A cabinet's side door hangs on an aluminium rail that runs from front to back. At the rear the rail has to be tied to the plastic shell, and this is the part that does it.

- Rail: 6063 box, 25 x 45 mm, 3 mm wall, ending square. It spans x 433 to 458 and z 356 to 401 (x from the machine's middle, z from the bench). The foot may be welded to it.
- Shell: ABS, 4 mm, upright behind the rail's end and flat only below z 350; above that it curves away to the rear. It can be drilled for M4 screws from outside.
- Nothing may pass x 458, where a flat panel stands.
- Load: the friction hinges twist the rail about its own length with 2.4 N m each time the door moves.
- One design for both sides of the machine.
- Quantity: 300 a year.

The twist has to enter a thin plastic wall, so the two screws should be far apart and pull along the wall, not out of it. The wall is flat only below z 350, lower than the rail itself. That gives an L: an upright behind the rail's end, and a strip at z 330 to 348 that reaches inward to x 394.

The strip holds two M4 threads 46 mm apart. The hinges' 2.4 N m then put 2.4 / 0.046 = 52 N on each, which 4 mm ABS bears.

The upright stands 5 mm past the rail at the top and on the inner side, and runs on below it into the strip, which leaves land for a fillet weld on three sides. The fourth side is flush with the panel. A 12 mm radius eases the inner corner.

It is laser-cut from 6 mm 6061, thick enough for the threads. Being flat, it is turned over for the other side. It is powder coated after welding.

CAD program (build123d, mm):

```python
"""Rail foot. Welded across the side rail's rear end: it leads the hinges' torque into the plane of the shell's rear wall."""

import math
from build123d import *

X = Vector(1, 0, 0)
Y = Vector(0, 1, 0)
SHELL_X = 464
RING_T = 6
RING_X = SHELL_X - RING_T
SIDE_RAIL = 25
SIDE_RAIL_H = 45
SIDE_RAIL_Z = 378.5
RAIL_FOOT_T = 6
RAIL_FOOT_X, RAIL_FOOT_Z, RAIL_FOOT_EDGE, WELD_LAND = 394, (330, 348), 9, 5  # the rail's foot lies flat on the shell's rear wall


def rod(points, way, d, length, mode=Mode.ADD):
    """Cylinders that start at points and run along way."""
    with Locations(*[Plane(Vector(p), z_dir=way) for p in points]):
        Cylinder(d / 2, length, align=(Align.CENTER, Align.CENTER, Align.MIN), mode=mode)


def drill(points, way, d, depth):
    rod(points, way, d, depth, Mode.SUBTRACT)


def outline(corners):
    """A face through corners (u, v) or (u, v, radius)."""
    points, runs = [Vector(c[0], c[1]) for c in corners], []
    for k, corner in enumerate(corners):
        p = points[k]
        back, on = (points[k - 1] - p).normalized(), (points[(k + 1) % len(points)] - p).normalized()
        if len(corner) == 2 or (back + on).length < 1e-6:
            runs.append((p,))
            continue
        half, r = math.acos(back.dot(on)) / 2, corner[2]
        runs.append((p + back * r / math.tan(half), p + (back + on).normalized() * (r / math.sin(half) - r), p + on * r / math.tan(half)))
    return chained(runs)


def chained(runs):
    """A face from corner points and three-point arcs, joined by lines."""
    edges = []
    for run, following in zip(runs, runs[1:] + runs[:1]):
        if len(run) == 3:
            edges.append(Edge.make_three_point_arc(*run))
        if (run[-1] - following[0]).length > 1e-6:
            edges.append(Edge.make_line(run[-1], following[0]))
    face = Face(Wire(edges))
    return face if face.normal_at().Z > 0 else -face


def prism(face, way, span, mode=Mode.ADD):
    """A section extruded along X (drawn in y, z), Y (in x, z) or Z (in x, y)."""
    plane = Plane.YZ if way == X else Plane.XZ if way == Y else Plane.XY
    extrude([f.moved(Pos(way * min(span)) * plane.location) for f in face.faces()], abs(span[1] - span[0]), dir=way, mode=mode)


RAIL_FOOT_SCREWS = [(x, sum(RAIL_FOOT_Z) / 2) for x in (RAIL_FOOT_X + RAIL_FOOT_EDGE, RING_X - RAIL_FOOT_EDGE)]

with BuildPart() as foot:
    (low, knee), neck, top = RAIL_FOOT_Z, RING_X - SIDE_RAIL - WELD_LAND, SIDE_RAIL_Z + SIDE_RAIL_H / 2 + WELD_LAND
    prism(outline([(RAIL_FOOT_X, low, 6), (RING_X, low, 2), (RING_X, top, 2), (neck, top, 2), (neck, knee, 12), (RAIL_FOOT_X, knee, 6)]), Y, (0, RAIL_FOOT_T))
    drill([(x, 0, z) for x, z in RAIL_FOOT_SCREWS], Y, 4, RAIL_FOOT_T)

result = foot.part
```
